The last turning part of a welding robot carries the tool, up to 26 kg, and lets the torch cable through. It turns at 700°/s with up to 95 N m.

Distances are ahead of the wrist centre, in mm.

- Tool: seats at 113, centres on a 72 spigot up to 115, with twelve M5 screws and a 5 dowel on an 80 circle.
- Torch cable: up to 40 across.
- Bearing: crossed roller, 70 × 100 × 13, from 70 to 83. Its inner ring must be clamped.
- Ring gear: bore 55, put on from the rear against a 0.3 shim on the bearing, with eight M4 screws on a 62.8 circle.
- Lip seals: one for a 90 shaft, from 108 to 112; one for a 55 shaft, from 33 to 38. The part enters the rear seal from the front, and the front seal goes over it from the rear.
- Spatter at the front, grease inside. 400 a year.

Small threads, two seal tracks and a bearing seat share one thin ring, so I turn it from quenched and tempered 42CrMo4.

It is 85 mm long, from 30 to 115. The bore is 50 mm, which passes the cable with room to bend. The last 6 mm at the tail narrow to 48 mm, to leave metal under the seal's cone.

The bearing seats on 70 mm against a 79 mm shoulder. The rear step lies at 70.2, 0.2 mm inside the bearing's face, so the ring gear's screws clamp the bearing and not the step. The grip is weakest at the shoulder, 70 to 79 mm across, at a mean radius of 37.3 mm. At about 6 kN each and a friction of 0.12 they carry 8 × 6,000 × 0.12 × 0.0373 = 215 N m, against 95.

The seals run on 90 and 55 mm. Each edge that passes a lip has a polished cone: 51.4 to 55 mm at the tail, 85.3 to 90 mm behind the front track. But the steel as bought has only about 30 HRC, and a track that meets welding dirt needs 55: left bare, the lips would wear grooves and leak. So I have both tracks and their cones nitrided 0.3 mm deep to 55 HRC, and then polished. That is done at about 520°C, below the heat at which the steel was tempered, so the core keeps its strength. Threads, dowel hole, spigot and bearing seat are masked, to stay tough and to size.

The M5 threads are blind and 10 mm deep, so no grease gets out. A small notch in the rim marks zero.

The model, in CadQuery:

```python
"""Flange."""

import math
import cadquery as cq


def polar(r, angle, centre=(0, 0)):
    return (centre[0] + r * math.cos(math.radians(angle)), centre[1] + r * math.sin(math.radians(angle)))


def ring(count, circle, start=0, centre=(0, 0)):
    return [polar(circle / 2, start + 360 * k / count, centre) for k in range(count)]


FLANGE_LENGTH = 115
PITCH = {3: 0.5, 4: 0.7, 5: 0.8, 6: 1, 8: 1.25, 10: 1.5, 12: 1.75}  # ISO 261 coarse
TAP_DRILL = {3: 2.5, 4: 3.3, 5: 4.2, 6: 5, 8: 6.8, 10: 8.5, 12: 10.2}
MARK_WIDTH = 4  # each joint has a pair of milled notches, which a 4 mm key lines up at zero
J6_BEARING = (70, 100, 13)
J6_BEARING_REAR = -70
J6_BEARING_FRONT = J6_BEARING_REAR - J6_BEARING[2]
FLANGE_BORE, FLANGE_TAIL, FLANGE_D, FLANGE_PILOT, TOOL_CIRCLE, FLANGE_FACE = 50, 55, 90, 72, 80, 2 - FLANGE_LENGTH
TOOL_HOLES, TOOL_DOWEL, RING_GEAR_BOLTS = ring(12, TOOL_CIRCLE, 15), [polar(TOOL_CIRCLE / 2, 90)], ring(8, 62.8, 22.5)
TAIL_LEAD = (51.4, 4.5)
LAND_LEAD = (85.3, 7)
FACE_LEAD = (87.7, 2)
TAIL_END = 30
TAIL_BORE = 48


def bored(*steps, lead=0.5):
    """An inside of (diameter, from, to) steps, chamfered at both mouths."""
    points = [p for d, a, b in steps for p in ((d, a), (d, b))]
    (d0, z0), (d1, z1) = points[0], points[-1]
    return [(d0 + 2 * lead, z0), (d0, z0 + lead), *points[1:-1], (d1, z1 - lead), (d1 + 2 * lead, z1)]


# The seal tracks, 55 and 90 across, and their cones are nitrided 0.3 deep to 55 HRC, then polished; threads, dowel hole, spigot and bearing seat are masked
LAND = 3 - J6_BEARING_FRONT
OUTSIDE = [
    (TAIL_LEAD[0], TAIL_END),
    (FLANGE_TAIL, TAIL_END + TAIL_LEAD[1]),
    (FLANGE_TAIL, 0.2 - J6_BEARING_REAR),
    (J6_BEARING[0], 0.2 - J6_BEARING_REAR),
    (J6_BEARING[0], -J6_BEARING_FRONT),
    (79, -J6_BEARING_FRONT),
    (79, LAND),
    (LAND_LEAD[0], LAND),
    (FLANGE_D, LAND + LAND_LEAD[1]),
    (FLANGE_D, -FLANGE_FACE - FACE_LEAD[1]),
    (FACE_LEAD[0], -FLANGE_FACE),
    (FLANGE_PILOT, -FLANGE_FACE),
    (FLANGE_PILOT, FLANGE_LENGTH - 0.5),
    (FLANGE_PILOT - 1, FLANGE_LENGTH),
]
INSIDE = bored((TAIL_BORE, TAIL_END, TAIL_END + 6), (FLANGE_BORE, TAIL_END + 6, FLANGE_LENGTH))


def turned(points):
    """A profile of (radius, level) revolved about the Z axis."""
    return cq.Workplane("XZ").polyline(points).close().revolve(360, (0, 0, 0), (0, 1, 0))


def drilled(at, level, side, d, depth, core, deep, point=20):
    """Stepped holes from the side `side` of a level: d wide to `depth`, then core wide to `deep`. point: the slope of the drill's point."""
    profile = [
        (0, -deep - core / 2 * math.tan(math.radians(point))),
        (core / 2, -deep),
        (core / 2, -depth),
        (d / 2, -depth),
        (d / 2, 0.01),
        (0, 0.01),
    ]
    tool = turned([(r, level + side * h) for r, h in profile]).val()
    return cq.Workplane("XY").pushPoints(at).eachpoint(lambda loc: tool.moved(loc))


def tapped(at, level, side, d, depth):
    """Threaded holes, drilled 4 pitches deeper."""
    return drilled(at, level, side, d, depth, TAP_DRILL[d], depth + 4 * PITCH[d])


# A milled notch along a radius: from its closed end out into the air
notch = (
    cq.Workplane("XY", origin=(FLANGE_D / 2 + 0.5, 0, -FLANGE_FACE - 1))
    .slot2D(5 + MARK_WIDTH, MARK_WIDTH)
    .extrude(1)
)

result = (
    turned([(d / 2, z) for d, z in (*OUTSIDE, *INSIDE[::-1])])
    .cut(tapped(TOOL_HOLES, -FLANGE_FACE, 1, 5, 10))
    .cut(drilled(TOOL_DOWEL, -FLANGE_FACE, 1, 5, 8, 4.8, 10))
    .cut(notch)
    .cut(tapped(RING_GEAR_BOLTS, 0.2 - J6_BEARING_REAR, -1, 4, 8))
)
```
